The front of a large model-car servo holds the gear train and bolts the servo to the car. Sizes run from the front face and the middle of the 67 × 35 mm housing that meets it 26.5 mm back. On the output axis at (−16.5, 0) sits a 17 × 26 × 5 mm bearing, 1.5 to 6.5 mm deep, loaded with 349 N. Two 3 mm gear pins stand at (2.5, 0) and (17.35, −2.09); their first washers rest at depths of 6.5 and 13 mm. Wheels of 28.2, 24.7 and 24.7 mm turn on the three axes. The housing brings 2.5 mm dowels at (−6.5, −14.25) and (10, 14.25), 4 mm stop pins at (−13, ±12.5) standing out 4 mm, and M3 threads on 57 × 26 mm. The car's plate has a 68 × 36 mm opening and M4 bolts on 83.5 × 20 mm between ribs 92 mm apart. Dry dust, 35 °C; 50 a year.

Fifty a year won't pay for a mould, so I print it in PETG on its front face, with support under the ears. Holes come out 0.2 to 0.3 mm small, which leaves stock to mill bearing seat, pin holes and dowel holes in one set-up. That set-up gives the gears their centres.

The ears are 91 mm long and 9.5 mm thick, and end at the seam. The bearing is pressed into a 25.94 mm seat against a shoulder. At 349 N the seat sees 349 / (26 × 5) = 2.7 MPa, little for PETG.

The gear room follows the three wheels with 0.5 mm round their tips, and leaves 2.4 mm of end wall beside the largest. Both pins are tight in 2.97 mm holes. The second one stands in a tapered boss, which brings its washer to 13 mm and gives the pin 7 mm of hold. A 1.5 mm hole from the front lets the middle pin be knocked out. Screw heads sink 3 mm, flush with the face.

The model, in FreeCAD:

```python
"""Gear cover. Front cover with the mounting flange; z = 0 is the front face."""

import math

import FreeCAD as App
import Part
from FreeCAD import Vector

CASE_L = 67
CASE_W = 35
FLANGE_L, FLANGE_AT, FLANGE_T = 91, 17, 9.5
SEAM = FLANGE_AT + FLANGE_T
MOUNT_PITCH, MOUNT_HOLE = (83.5, 20), 4.3  # ISO 273 fine clearance for M4
SCREW_PITCH = (57, 26)
M3_CLEAR = 3.4
M3_SPOT = 6
M3_HEAD_H = 3
EDGE_R, EDGE_BREAK, LEAD_IN = 0.5, 0.3, 0.4
OPENING_D, KNOCK_OUT_D = 18, 1.5
CORNERS = [(sx * SCREW_PITCH[0] / 2, sy * SCREW_PITCH[1] / 2) for sx in (-1, 1) for sy in (-1, 1)]


def beside(centre, distance, angle):
    return (centre[0] + distance * math.cos(math.radians(angle)),
            centre[1] + distance * math.sin(math.radians(angle)))


# Gears: module, teeth, shift
SHIFT = 0.4
MOTOR_PINION = (0.4, 10, SHIFT)
FIRST_WHEEL = (0.4, 48, -SHIFT)
FINE_PINION = (0.6, 10, SHIFT)
SECOND_WHEEL = (0.6, 40, -SHIFT)
THIRD_PINION = FINE_PINION
THIRD_WHEEL = SECOND_WHEEL
FINAL_PINION = (1, 11, SHIFT)
OUTPUT_WHEEL = (1, 27, -SHIFT)
MESHES = [(MOTOR_PINION, FIRST_WHEEL), (FINE_PINION, SECOND_WHEEL), (THIRD_PINION, THIRD_WHEEL), (FINAL_PINION, OUTPUT_WHEEL)]
CENTRES = [wheel[0] * (pinion[1] + wheel[1]) / 2 for pinion, wheel in MESHES]
OUTPUT_X = -CASE_L / 2 + 17
MIDDLE_X = OUTPUT_X + CENTRES[3]
OUTPUT_XY, MIDDLE_XY = (OUTPUT_X, 0), (MIDDLE_X, 0)
SECOND_ANGLE = -8
SECOND_XY = beside(MIDDLE_XY, CENTRES[2], SECOND_ANGLE)
TIP_ROOM = 0.5
PIN_D = 3
PIN_PRESS_HOLE = 2.97
FRONT_BEARING_OUTSIDE, FRONT_BEARING_WIDTH = 26, 5
SEAT_PRESS, RING_LAND, RING_RELIEF = 0.06, 1.5, 0.5
FRONT_BEARING_AT = 1.5
FLOOR = FRONT_BEARING_AT + FRONT_BEARING_WIDTH
SECOND_BOSS_D, SECOND_BOSS_TOP = 10, 13
SECOND_PIN_AT = 6
DOWEL_L = 8
DOWEL_SLIP_HOLE = 2.55
DOWELS = [(-6.5, -14.25), (10, 14.25)]
REAM_ROOM = 1  # spare depth under a pin that stands on no floor
TRAVEL = 180
STOP_R, STOP_PIN_D, STOP_PIN_L = 13, 4, 20  # ISO 8740 grooved pins
STOP_SEAT_L = 16
STOP_ROOM = 0.5
STOP_ANGLE = 180 - TRAVEL / 2 - math.degrees(math.asin((PIN_D + STOP_PIN_D) / 2 / STOP_R))
STOPS = [beside(OUTPUT_XY, STOP_R, s * STOP_ANGLE) for s in (-1, 1)]
CHAMBER_R = 2
UP, DOWN = Vector(0, 0, 1), Vector(0, 0, -1)


def tip_d(gear):
    module, teeth, shift = gear
    return module * (teeth + 2 + 2 * shift)


def hole(xy, z, radius, depth, direction=DOWN):
    return Part.makeCylinder(radius, depth, Vector(xy[0], xy[1], z), direction)


def countersunk_hole(xy, z, radius, sink_radius, depth, direction=DOWN):
    """Hole with a 90 degree countersink."""
    start = Vector(xy[0], xy[1], z)
    sink = sink_radius - radius
    cone = Part.makeCone(sink_radius, radius, sink, start, direction)
    return cone.fuse(Part.makeCylinder(radius, depth - sink, start + direction * sink, direction))


def rounding(centre_1, radius_1, centre_2, radius_2, side):
    """Start, middle and end of the arc that rounds the corner between two circles."""
    distance = (centre_2 - centre_1).Length
    along = (centre_2 - centre_1).normalize()
    across = Vector(-along.y, along.x, 0)
    reach_1, reach_2 = radius_1 + CHAMBER_R, radius_2 + CHAMBER_R
    a = (distance**2 + reach_1**2 - reach_2**2) / (2 * distance)
    centre = centre_1 + along * a + across * (side * math.sqrt(reach_1**2 - a**2))
    to_1 = (centre_1 - centre).normalize()
    to_2 = (centre_2 - centre).normalize()
    between = (to_1 + to_2).normalize()
    return [centre + v * CHAMBER_R for v in (to_1, between, to_2)]


case = Part.makeBox(CASE_L, CASE_W, SEAM, Vector(-CASE_L / 2, -CASE_W / 2, 0))
flange = Part.makeBox(FLANGE_L, CASE_W, FLANGE_T, Vector(-FLANGE_L / 2, -CASE_W / 2, FLANGE_AT))
cover = case.fuse(flange).removeSplitter()
upright = [e for e in cover.Edges if e.BoundBox.XLength < 0.01 and e.BoundBox.YLength < 0.01]
cover = cover.makeFillet(EDGE_R, upright)
ends = [e for e in cover.Edges if e.CenterOfMass.z < 0.001 or e.CenterOfMass.z > SEAM - 0.001]
cover = cover.makeChamfer(EDGE_BREAK, ends)

# Gear chamber
output, middle, second = [Vector(x, y, FLOOR) for x, y in (OUTPUT_XY, MIDDLE_XY, SECOND_XY)]
output_r, middle_r, second_r = [tip_d(wheel) / 2 + TIP_ROOM for wheel in (OUTPUT_WHEEL, THIRD_WHEEL, SECOND_WHEEL)]
back_1, front_1 = [rounding(output, output_r, middle, middle_r, side) for side in (1, -1)]
back_2, front_2 = [rounding(middle, middle_r, second, second_r, side) for side in (1, -1)]
arcs = [
    back_1,
    (back_1[2], middle + Vector(0, middle_r, 0), back_2[0]),
    back_2,
    (back_2[2], second + Vector(second_r, 0, 0), front_2[2]),
    front_2,
    (front_2[0], middle - Vector(0, middle_r, 0), front_1[2]),
    front_1,
    (front_1[0], output - Vector(output_r, 0, 0), back_1[0]),
]
outline = Part.Wire([Part.Arc(*points).toShape() for points in arcs])
chamber = Part.Face(outline).extrude(Vector(0, 0, SEAM - FLOOR))
cover = cover.cut(chamber)
for xy in STOPS:
    cover = cover.cut(hole(xy, SEAM, STOP_PIN_D / 2 + STOP_ROOM, STOP_PIN_L - STOP_SEAT_L + STOP_ROOM))

# Boss for gear 2
boss = Part.makeCone(SECOND_BOSS_D / 2 + 1, SECOND_BOSS_D / 2, SECOND_BOSS_TOP - FLOOR, second)
cover = cover.fuse(boss).removeSplitter()
cover = cover.cut(countersunk_hole(SECOND_XY, SECOND_BOSS_TOP, PIN_PRESS_HOLE / 2, PIN_PRESS_HOLE / 2 + LEAD_IN,
                                   SECOND_BOSS_TOP - SECOND_PIN_AT))

# Seats of the front bearing and the middle pin
seat = (FRONT_BEARING_OUTSIDE - SEAT_PRESS) / 2
cover = cover.cut(countersunk_hole(OUTPUT_XY, FLOOR, seat, seat + LEAD_IN, FRONT_BEARING_WIDTH))
cover = cover.cut(hole(OUTPUT_XY, FLOOR, FRONT_BEARING_OUTSIDE / 2 - RING_LAND, FRONT_BEARING_WIDTH + RING_RELIEF))
cover = cover.cut(countersunk_hole(MIDDLE_XY, FLOOR, PIN_PRESS_HOLE / 2, PIN_PRESS_HOLE / 2 + LEAD_IN,
                                   FLOOR - FRONT_BEARING_AT))
for xy in DOWELS:
    cover = cover.cut(countersunk_hole(xy, SEAM, DOWEL_SLIP_HOLE / 2, DOWEL_SLIP_HOLE / 2 + EDGE_BREAK,
                                       DOWEL_L / 2 + REAM_ROOM))

# Holes of the front face
cover = cover.cut(hole(OUTPUT_XY, 0, OPENING_D / 2, FLOOR, UP))
cover = cover.cut(hole(MIDDLE_XY, 0, KNOCK_OUT_D / 2, FLOOR, UP))
for xy in CORNERS:
    cover = cover.cut(hole(xy, 0, M3_CLEAR / 2, SEAM, UP))
    cover = cover.cut(hole(xy, 0, M3_SPOT / 2, M3_HEAD_H, UP))

# Mounting holes, eased at the front of the ears
for sx in (-1, 1):
    for sy in (-1, 1):
        xy = (sx * MOUNT_PITCH[0] / 2, sy * MOUNT_PITCH[1] / 2)
        cover = cover.cut(countersunk_hole(xy, FLANGE_AT, MOUNT_HOLE / 2, MOUNT_HOLE / 2 + EDGE_BREAK, FLANGE_T, UP))

result = cover.removeSplitter()
Part.show(result)
```
